A vertical lift screw runs in ball bearings of 32 mm outside diameter, each set in a bracket and closed by this cover. From the screw's axis, the bracket offers four M5 threads on a 47 mm square and a flat face that is 72 mm wide and ends 35 mm away on one side. The cover may touch only the bearing's outer ring, outside 27 mm diameter. At the upper bracket a lock nut passes through it: a 20 mm collar 5 mm high, then a hexagon 22 mm across flats that a spanner must reach. If the lift drives against its lower stop, the bearing pushes on the cover with up to 1,980 N. At the lower bracket the cover lies between bracket and motor mount. 80 covers a year are needed, for a dry workshop.

This is a flat plate with five holes, so I laser-cut it from S235 and zinc plate it. The 27 mm bore leaves a 2.5 mm wide ring on the bearing's outer race. The nut's hexagon is 25.4 mm across corners and passes with 0.8 mm to spare all round.

Thickness follows from the push. The bearing loads the plate at 14.75 mm radius and the screws hold it at 33.2 mm, 2.25 times as far out. So the plate dishes, and is stressed most along the edge of its bore. For a flat ring loaded at its inner edge and simply supported at its outer one, the greatest stress at this ratio is 1.6 × force / thickness². With the four screws taken as a full ring, 4 mm gives 1.6 × 1,980 / 4² = 198 MPa, below the steel's 235. By the same sum 3 mm would reach 352 MPa, well above it. 4 mm also stays below the nut's 5 mm collar, so the hexagon stands clear for the spanner.

The outline is 64 mm square with 5 mm corners. It keeps 3 mm inside the bracket's nearest edge. Both brackets take the same piece.

CAD program (build123d, mm):

```python
"""Bearing cover."""

from build123d import *

BOTH = (-1, 1)


def grid(a, b):
    """The four corners of a rectangle a x b about its middle."""
    return [(i * a / 2, j * b / 2) for i in BOTH for j in BOTH]


CLEAR = {3: 3.4, 4: 4.5, 5: 5.5, 6: 6.6, 8: 9}  # ISO 273 medium
BEARING_SHOULDER = 27
BEARING_COVER_T = 4
BEARING_SCREWS = grid(47, 47)
NUT_BLOCK_W = 64

with BuildPart() as cover:
    with BuildSketch():
        RectangleRounded(NUT_BLOCK_W, NUT_BLOCK_W, 5)
        Circle(BEARING_SHOULDER / 2, mode=Mode.SUBTRACT)
        with Locations(BEARING_SCREWS):
            Circle(CLEAR[5] / 2, mode=Mode.SUBTRACT)
    extrude(amount=BEARING_COVER_T)

result = cover.part
```
